- Part: the rolling link of a robot wrist, between forearm axis A4 and bending axis A5.
- Datum: where the axes cross; x towards the tool, y along A5.
- A4 reducer: carrier face at x = -258, 72 mm pilot, twelve M10 on a 160 circle, screwed from the tool's side.
- A5 reducer: carrier face at y = 58, 72 mm pilot, ten M10 on a 96 circle, two 12 mm pins.
- Opposite side, y = -58: a 65 x 7 mm bearing behind a 65 x 8 mm seal.
- Inside: a 38 mm tube shaft along x in a 72 x 17 mm bearing at x = -54 to -37; bevel gears 67 mm across where the axes cross.
- Front: a 72 x 9 mm sealing cap at x = 37 to 46.
- The next link is a fork with cheeks 124 mm apart. It swings ±125° and needs a soft stop on the neck at each end.
- Mastering gauges: the pin for A4 points at the flange's rim at x = -248, 9° from +y towards -z; the pin for A5 points at the neck from the -y side, at x = -114.
- Peak torque: 1,800 N m about either axis. Oil inside.
- Yearly need: 300.

The fork leaves little width, and the shafts fill the middle, so only a thin ring is left to carry the load. Ductile iron is more than twice as stiff as aluminium there. One core forms the inside.

A 186 mm flange takes the A4 reducer. In front of it the neck tapers to 106 mm and ends in a drum 120 mm across and 116 wide, 4 mm clear of each cheek. The thinnest ring, at the tube's bearing, is 98 mm outside and 72 inside. Its modulus is 65 cm³, so 1,800 N m gives 28 MPa.

The front is bored 72 mm right through to the bearing's shoulder. Bearing, circlip and gears can therefore go in from the tool's side. The sealing cap is pressed in after them and keeps the oil in. Side bores take the A5 pilot, the opposite bearing and its seal.

Two pockets, 44 mm wide and 9 deep, hold buffers on opposite sides of the neck. Small notches serve for mastering both axes.

CAD program (build123d, mm):

```python
"""Wrist neck."""

import math
from types import SimpleNamespace as Sizes
from typing import NamedTuple
from build123d import *

class Holes(NamedTuple):
    """Holes at points of a plane whose z looks out of the metal. kind: drill, ream or tap; sink: diameter and depth of a counterbore; fine: a fine pitch; cone: another drill point than the usual."""
    plane: Plane
    points: list
    d: float
    depth: float
    kind: str = "drill"
    through: bool = False
    sink: tuple = (0, 0)
    fine: float = 0
    cone: float = 0

    @property
    def pitch(self):
        return (self.fine or PITCH[self.d]) if self.kind == "tap" else 0


def polar(radius, angle):
    return radius * math.cos(math.radians(angle)), radius * math.sin(math.radians(angle))


def circle_of(radius, count, start=0.0):
    return [polar(radius, start + 360 * k / count) for k in range(count)]


def facing(way, x=0.0, y=0.0, z=0.0):
    """The plane through a point that looks along an axis. Its own x is the piece's x (y where it looks along x)."""
    normal = [0, 0, 0]
    normal["xyz".index(way[1])] = 1 if way[0] == "+" else -1
    return Plane((x, y, z), x_dir=(0, 1, 0) if way[1] == "x" else (1, 0, 0), z_dir=normal)


def radial(plane, angle, radius):
    """The plane that looks outward at an angle and a radius of another."""
    return Plane(plane.location * Rot(0, 0, angle) * facing("+x", radius).location)


def notch(plane, at=(0, 0)):
    """The cone in which the pin of a gauge cartridge finds its lowest point."""
    return Holes(plane, [at], 8, 1, cone=118)


WRIST_ZERO = 180  # degrees by which this link stands turned from the forearm at the zero of A4
WRIST_GAUGE = Sizes(d=8, nose=1, length=30)
GAUGE_POSTS = {"A4": (189, 114), "A6": (180, 89.5)}  # angle and radius of a pin hole in the reducer's flange
GAUGE_POST_THREAD = Holes(facing("+x", 8, 0, 22), [(0, 0)], WRIST_GAUGE.d, 16, "tap", True)
PITCH = {3: 0.5, 4: 0.7, 5: 0.8, 6: 1, 8: 1.25, 10: 1.5, 12: 1.75, 14: 1.5, 16: 2, 18: 1.5, 20: 2.5, 22: 1.5, 24: 3, 25: 1.5}
DRILL_POINT = 140
TAP_RUN_OUT = 3
LEAD_IN = 0.5
REDUCERS = {
    "A1": Sizes(carrier=360, length=135, pilot=130, case=(410, 8, 130), flange=(490, 47, 67), case_bolts=(228, 20, 12, 9), carrier_bolts=(150, 16, 16, 0),
                bearing=(392, 30), way=[(50, -5), (50, 20), (63, 20), (63, 135)], shaft=[(52, 22), (62.5, 22), (62.5, 233), (60.045, 233), (60.045, 255), (52, 255)], key=(120, 12, 3, 234, 254)),
    "A2": Sizes(carrier=320, length=130, pilot=100, case=(370, 5, 126), flange=(440, 16, 38), case_bolts=(203, 30, 12, 6), carrier_bolts=(132, 16, 16, 11.25),
                bearing=(352, 28), way=[(28, -5), (28, 130)], shaft=[(0, 16), (16.02, 16), (16.02, -22), (27, -22), (27, 132.5), (0, 132.5)], key=None),
    "A3": Sizes(carrier=260, length=112, pilot=162, case=(290, 5, 108), flange=(344, 16, 36), case_bolts=(159, 30, 10, 6), carrier_bolts=(108, 15, 12, 28),
                bearing=(279, 22), far_seal=8, way=[(48, -5), (48, 96), (35, 96), (35, 112)], shaft=[(38, -36), (45.045, -36), (45.045, -14), (47.5, -14), (47.5, 94), (38, 94)], key=(90, 12, 3, -35, -15)),
    "A4": Sizes(carrier=186, length=112, pilot=72, case=(212, 100, 117), flange=(250, 12, 112), case_bolts=(114, 20, 10, 0), carrier_bolts=(80, 12, 10, 0),
                bearing=(206, 20), way=[(20, -5), (20, 8), (29, 8), (29, 112)], shaft=[(20, 10), (28.5, 10), (28.5, 122), (26.035, 122), (26.035, 138), (20, 138)], key=(52, 8, 3, 123, 137)),
    "A5": Sizes(carrier=126, length=64, pilot=72, case=(160, 5, 62), flange=(200, 42, 56), case_bolts=(90, 16, 8, 11.25), carrier_bolts=(48, 12, 10, 0),
                bearing=(148, 12), way=[(19, -5), (19, 64)], shaft=[(0, -33), (16.03, -33), (16.03, -21), (18.5, -21), (18.5, 65.5), (0, 65.5)], key=(32, 6, 1.5, -32, -22)),
    "A6": Sizes(carrier=120, length=58, pilot=80, case=(146, 4, 56), flange=(192, 13, 25), case_bolts=(85, 12, 8, 15), carrier_bolts=(49, 12, 8, 15),
                bearing=(137, 11), way=[(0, -5), (0, 12), (11, 12), (11, 58)], shaft=[(0, 14), (10.5, 14), (10.5, 68), (6.015, 68), (6.015, 78), (0, 78)], key=(12, 4, 1.5, 69, 77)),
}
CARRIER_BOLTS = {a: circle_of(*r.carrier_bolts[:2], r.carrier_bolts[3]) for a, r in REDUCERS.items()}
A3_MOTOR_ANGLE, A3_PIN_ANGLE = -28, 69
CARRIER_BOLTS["A3"] = [polar(REDUCERS["A3"].carrier_bolts[0], A3_MOTOR_ANGLE + 68 + 16 * k) for k in range(15)]  # the pinion takes the rest of the circle
CARRIER_BOLTS["A5"] = [at for k, at in enumerate(CARRIER_BOLTS["A5"]) if k % 6]
CARRIER_PINS = {"A3": Holes(facing("-z"), [polar(REDUCERS["A3"].carrier_bolts[0], A3_PIN_ANGLE)], 16, 21, "ream"),
                "A5": Holes(facing("-z"), circle_of(REDUCERS["A5"].carrier_bolts[0], 2), 12, 15, "ream"),
                "A6": Holes(facing("-z"), [polar(REDUCERS["A6"].carrier_bolts[0], 30)], 6, 10, "ream")}
NECK = [(0, -258), (93, -258), (93, -238), (70, -238), (70, -233), (56, -195, 100), (53, -165, 200), (53, -88, 20), (49, -74, 20), (49, 0), (0, 0)]
DRUM_R, DRUM_HALF, NECK_R = 60, 58, NECK[6][0]
NECK_FACE, NECK_SHOULDER = facing("-x", -258), facing("+x", -238)
A5_FACE, TRUNNION_FACE = facing("+y", y=DRUM_HALF), facing("-y", y=-DRUM_HALF)
NECK_BORES = [(NECK_FACE, [(72, 8)]), (facing("+x", DRUM_R), [(72, DRUM_R + 54)]), (A5_FACE, [(72, DRUM_HALF - 14)]), (TRUNNION_FACE, [(64.98, 16), (56, 40)])]
NECK_CLIP = 75, -37, -34.35  # DIN 472, in front of the tube's bearing
NECK_ROOM = [(0, -300), (33, -300), (33, -244), (50, -232, 5), (43, -195, 100), (39, -158, 20), (26, -136, 20), (26, -108, 20), (36, -90, 10), (36, -76), (31, -66), (31, -51), (33, -51), (33, 100), (0, 100)]
NECK_HOLES = Holes(NECK_SHOULDER, CARRIER_BOLTS["A4"], 11, 20, through=True)
A5_CARRIER_HOLES, A5_PIN_HOLES = Holes(A5_FACE, CARRIER_BOLTS["A5"], 10, 18.5, "tap"), CARRIER_PINS["A5"]._replace(plane=A5_FACE, depth=14)
A5_BUFFER_HOLES = [Holes(facing(side + "z", -122, 0, s * NECK_R), [(0, 0)], 8, 18, "tap", sink=(44, 9)) for side, s in (("+", 1), ("-", -1))]
A5_POST_HOLE = Holes(facing("-x", -92, -72), [(0, 0)], 8, 12, "ream", cone=118)  # in the fork, for the post that carries the gauge of A5
A4_NOTCH, A5_NOTCH = notch(radial(NECK_FACE.offset(-10), GAUGE_POSTS["A4"][0] - WRIST_ZERO, NECK[1][0])), notch(facing("-y", A5_POST_HOLE.plane.origin.X - GAUGE_POST_THREAD.plane.origin.Z, -NECK_R))


def outline(corners):
    """A face from corners (x, y) or (x, y, radius)."""
    spans = []
    for k, (x, y, *r) in enumerate(corners):
        here = Vector(x, y)
        back, on = ((Vector(*corners[i % len(corners)][:2]) - here).normalized() for i in (k - 1, k + 1))
        half = math.radians(back.get_angle(on)) / 2
        if r and r[0]:
            leg = r[0] / math.tan(half)
            spans.append((here + back * leg, here + (back + on).normalized() * (r[0] / math.sin(half) - r[0]), here + on * leg))
        else:
            spans.append((here,))
    edges = []
    for span, following in zip(spans, spans[1:] + spans[:1]):
        if len(span) == 3:
            edges.append(Edge.make_three_point_arc(*span))
        if (following[0] - span[-1]).length > 1e-6:
            edges.append(Edge.make_line(span[-1], following[0]))
    return Face(Wire(edges))


def cutout(shape):
    """A face from a round hole (x, y, diameter) or from a list of corners."""
    return outline(shape) if isinstance(shape, list) else Face(Wire.make_circle(shape[2] / 2, Plane((*shape[:2], 0))))


def spin(profile, plane=Plane.XY, mode=Mode.ADD):
    """Revolves a profile of (radius, height) corners about the plane's normal."""
    return revolve(plane.location * Plane.XZ.location * outline(profile), Axis(plane.origin, plane.z_dir), mode=mode)


def rod(d, z0, z1, plane=Plane.XY, at=((0, 0),), mode=Mode.ADD):
    return extrude([plane.offset(z0).location * cutout((x, y, d)) for x, y in at], z1 - z0, dir=plane.z_dir, mode=mode)


def bore(plane, steps):
    """A stepped bore under the plane: (diameter, depth) from the mouth inward, with a lead-in at the mouth."""
    r = steps[0][0] / 2
    profile, top = [(0, 0), (r + LEAD_IN, 0)], LEAD_IN
    for d, depth in steps:
        profile += [(d / 2, -top), (d / 2, -depth)]
        top = depth
    spin([*profile, (0, -top)], plane, Mode.SUBTRACT)


def drill(*patterns):
    """Cuts hole patterns. A blind hole ends in the drill's point."""
    tools = []
    for h in patterns:
        r, end = h.d / 2, h.depth
        profile = [(0, 0), *([(h.sink[0] / 2, 0), (h.sink[0] / 2, -h.sink[1])] if h.sink[0] else []), (r, -h.sink[1]), (r, -end)]
        if not h.through and h.kind != "drill":
            r, deeper = (r - h.pitch / 2, TAP_RUN_OUT * h.pitch) if h.kind == "tap" else (r - 0.25, 0.02 if h.cone else 1)
            profile += [(r, -end), (r, -end - deeper)]
            end += deeper
        point = 0 if h.through else r / math.tan(math.radians((h.cone or DRILL_POINT) / 2))
        tool = Solid.revolve(Plane.XZ.location * outline([*profile, (0, -end - point)]), 360, Axis.Z)
        tools += [h.plane.location * Pos(x, y) * tool for x, y in h.points]
    add(tools, mode=Mode.SUBTRACT)


def wrist_body(stock=0):
    with BuildPart() as body:
        spin([(r, x + stock * ((x == NECK_SHOULDER.origin.X) - (x == NECK_FACE.origin.X)), *c) for r, x, *c in NECK], facing("+x"))
        half = DRUM_HALF + stock
        spin([(0, -half), (DRUM_R - 1.2, -half), (DRUM_R, 0), (DRUM_R - 1.2, half), (0, half)], facing("+y"))
    return body.part


with BuildPart() as body:
    add(wrist_body())
    spin(NECK_ROOM, facing("+x"), Mode.SUBTRACT)
    for seat in NECK_BORES:
        bore(*seat)
    rod(*NECK_CLIP, facing("+x"), mode=Mode.SUBTRACT)
    drill(NECK_HOLES, A5_CARRIER_HOLES, A5_PIN_HOLES, *A5_BUFFER_HOLES, A4_NOTCH, A5_NOTCH)

result = body.part
```
